- Behind a chiller's removable front grille, this part keeps fresh air apart from warm exhaust, and fingers away from fan and electrics.
- Sizes run left from the cabinet's right face, back from its front, up from the bench.
- Condenser fins: front face 31 mm back, between end plates 45 and 195 mm left, 14 to 286 mm up. They need about 200 m³/h (estimate).
- Deck: front face also 31 mm back, M4 threads 45 and 155 mm left, 354 mm up.
- Base: upper face 7.9 mm up; M4 screws rise 45 and 170 mm left, 20 mm back.
- Side panel lug: lies on the front, its M4 screw 185 mm left, 372 mm up.
- Cabinet: right wall's inner face 1.2 mm left; left wall 213.8 to 215 mm left, ending 27 mm back. A rail across the front has its rear face 16.2 mm back, 386 to 408 mm up.
- Quantity: 1,500 yearly.

Fins and deck share one plane, 31 mm back, so a single upright sheet can lie against both. It is 1.21 mm DC01 steel, laser cut, bent at top and foot, and powder coated.

The air opening is 150 mm wide, like the space between the end plates, and 264 mm high. At 200 m³/h the air passes it at 0.056 / (0.150 × 0.264) = 1.4 m/s. The opening starts 22 mm up, which leaves a strip to carry the foot.

- At the left the sheet runs 7 mm past the cabinet wall's outer face, behind its edge, so the way round it is only 29.8 - 27 = 2.8 mm wide.
- At the top a flange comes forward to 20 mm from the front. The gap to the rail is 20 - 16.2 = 3.8 mm, too small for a finger. The flange ends 202 mm left, so beside the cabinet's left wall a hole of 213.8 - 202 = 11.8 mm by 29.8 - 16.2 = 13.6 mm stays open. That is only 0.2 mm too narrow for the standard 12 mm test finger, and the M4 screws leave the sheet 0.5 mm of play each way in 5 mm holes, so the hole can grow to 11.8 + 0.5 = 12.3 mm and let the finger in. The flange as drawn is too short: it must end 203 mm left, which leaves 213.8 - 203 = 10.8 mm, or 11.3 mm with that play. The first cabinets must still be tried with a test finger there.
- The foot holds two pressed-in M4 nuts for the screws from below, and the upright holds one for the side panel's lug. Two 5 mm holes take the deck's screws.

The model, in OpenSCAD:

```openscad
// Baffle. Parts the fresh air from the exhaust, and keeps fingers off fan and electrics when the grille is out.

$fn = 96;
eps = 0.01;

SHEET = 1.21;
PLATE = 1.9;
WIDTH = 215;
FOOT_H = 6;
BOTTOM = FOOT_H + PLATE;
M4_HOLE = 5;
NUT_HOLE = 5.4;
DECK_Y = 31;
DECK = 344;
BAFFLE_X = [-222, -2.5];
BAFFLE_Y = DECK_Y - SHEET;
SHELF_Z = 406;
CORE_X = -120;
CORE_W = 150;
CORE_Y = DECK_Y;
CORE_Z = 14;
FIN = [52, 272];

DOWN = [180, 0, 0];
FRONT = [90, 0, 0];

module block(xs, ys, zs) {
    translate([xs[0], ys[0], zs[0]])
        cube([xs[1] - xs[0], ys[1] - ys[0], zs[1] - zs[0]]);
}

module pierce(d, way, points) {
    for (point = points)
        translate(point) rotate(way) translate([0, 0, -6]) cylinder(d = d, h = 9);
}

function arc(c, r, from, to, n = $fn / 4) =
    [for (i = [0:n]) let (a = from + (to - from) * i / n) [c + r * cos(a), c + r * sin(a)]];

// Section of a bent sheet, its outer corner at the origin and its legs along +x and +y.
module folded(x, y, t = SHEET) {
    polygon(concat(
        [[x, 0], [x, t]],
        arc(2 * t, t, 270, 180),
        [[t, y], [0, y]],
        arc(2 * t, 2 * t, 180, 270)
    ));
}

// Extrudes a section drawn in y and z along x.
module along_x(span) {
    translate([span[0], 0, 0])
        rotate([90, 0, 90])
            linear_extrude(span[1] - span[0]) children();
}

difference() {
    union() {
        block(BAFFLE_X, [BAFFLE_Y, CORE_Y], [BOTTOM + 3, SHELF_Z - 6]);

        // top flange
        along_x([13 - WIDTH, BAFFLE_X[1]])
            translate([CORE_Y, SHELF_Z - 3])
                mirror([1, 0]) mirror([0, 1]) folded(CORE_Y - 20, 9);

        // foot flange
        along_x([-182, -30])
            translate([CORE_Y, BOTTOM])
                mirror([1, 0]) folded(CORE_Y - 12, 20 - BOTTOM);
    }

    // core opening
    block([CORE_X - CORE_W / 2, CORE_X + CORE_W / 2],
          [BAFFLE_Y - eps, CORE_Y + eps],
          [CORE_Z + 8, CORE_Z + FIN[1]]);

    // baffle top
    pierce(M4_HOLE, FRONT, [for (x = [-155, -45]) [x, BAFFLE_Y, DECK + 10]]);

    // nut for the side panel's lug
    pierce(NUT_HOLE, FRONT, [[-185, BAFFLE_Y - SHEET, 372]]);

    // baffle foot
    pierce(NUT_HOLE, DOWN, [for (x = [-170, -45]) [x, 20, FOOT_H]]);
}
```
